A driverless truck reads its steering angle through a small gear that runs on the steering's ring gear and turns an encoder.

- The ring gear is steel: 88 teeth, module 3, pressure angle 20°, 20 mm wide, its teeth thinned by 0.2 mm. The centre distance is fixed at 157.5 mm.
- Encoder shaft: 10 mm in diameter, with a 3 x 3 x 12 mm key. A 14 mm shoulder and a 16 mm end washer stand 16.1 mm apart; the washer seats on the shaft's end.
- The gear drives nothing but the encoder, at up to 60 rpm, back and forth.
- Play between the gears may cost no more than 0.5° at the ring.
- It mustn't slip on its shaft, since the reading is a safety signal.
- No regular greasing.
- 200 a year.

The centre distance leaves no choice of size: 2 x 157.5 / 3 - 88 = 17 teeth. That is just about the fewest that can be cut at 20° without weakening the roots.

With almost no load and no grease, acetal suits it: it runs dry on steel. At 200 a year I turn it from rod and hob the teeth, without a mould. They are thinned by 0.2 mm, so both gears together have 0.4 mm of play at a radius of 132 mm, or 0.17° at the ring.

A set screw or a clamped face would creep loose in plastic. The bore is therefore reamed to 10 mm and broached for the key, 3.02 mm wide. The gear is 16 mm wide, so it floats by 0.1 mm between shoulder and washer and is never squeezed.

The model, in build123d:

```python
"""Encoder pinion."""

import math
from build123d import *

SIDES = (-1, 1)


def polar(radius, angle, centre=(0, 0)):
    return centre[0] + radius * math.cos(math.radians(angle)), centre[1] + radius * math.sin(math.radians(angle))


MODULE = 3
PINION_TEETH = 17
BACKLASH = 0.2
IDLER_W = 16
IDLER_BORE = 10
SMALL_KEYWAY = 6.4
SMALL_KEYWAY_W = 3.02


def outline(*corners):
    """A polygon through (u, v), or (u, v, radius) where a corner is round."""
    with BuildSketch() as sketch:
        with BuildLine():
            Polyline(*[c[:2] for c in corners], close=True)
        make_face()
        for u, v, radius in (c for c in corners if len(c) > 2 and c[2]):
            fillet(sketch.vertices().sort_by_distance((u, v, 0))[0], radius)
    face = sketch.sketch.face()
    return Sketch([face if face.normal_at().Z > 0 else -face])


def holes(d, spots):
    """Round holes in the open sketch."""
    add([Pos(*spot) * Face(Wire.make_circle(d / 2)) for spot in spots], mode=Mode.SUBTRACT)


def window(spot, width, height, radius):
    """A window with round corners in the open sketch."""
    add(outline(*[(spot[0] + i * width / 2, spot[1] + j * height / 2, radius) for i, j in ((-1, -1), (1, -1), (1, 1), (-1, 1))]), mode=Mode.SUBTRACT)


def teeth(count, turn=0):
    """An involute spur gear, 20 degrees, with a gap on +x."""
    pitch = MODULE * count / 2
    base, root, tip = pitch * math.cos(math.radians(20)), pitch - 1.25 * MODULE, pitch + MODULE
    involute = lambda r: math.degrees(math.tan(math.acos(base / r)) - math.acos(base / r))
    half = lambda r: 90 / count - math.degrees(BACKLASH / 2 / pitch) + involute(pitch) - involute(max(r, base))
    low = max(base, root)
    radii = (low, (low + tip) / 2, tip)
    edges = []
    for k in range(count):
        middle = turn + (k + 0.5) * 360 / count
        rise, fall = ([polar(r, middle + s * half(r)) for r in radii] for s in SIDES)
        foot, heel, next_foot = polar(root, middle - half(low)), polar(root, middle + half(low)), polar(root, middle + 360 / count - half(low))
        edges += [Edge.make_three_point_arc(*rise), Edge.make_three_point_arc(rise[2], polar(tip, middle), fall[2]), Edge.make_three_point_arc(*fall[::-1]), Edge.make_line(heel, next_foot)]
        if low > root:
            edges += [Edge.make_line(foot, rise[0]), Edge.make_line(fall[0], heel)]
    return Face(Wire(edges))


with BuildPart() as pinion:
    with BuildSketch():
        add(teeth(PINION_TEETH))
        holes(IDLER_BORE, [(0, 0)])
        window((SMALL_KEYWAY / 2, 0), SMALL_KEYWAY, SMALL_KEYWAY_W, 0)
    extrude(amount=IDLER_W)

result = pinion.part
```
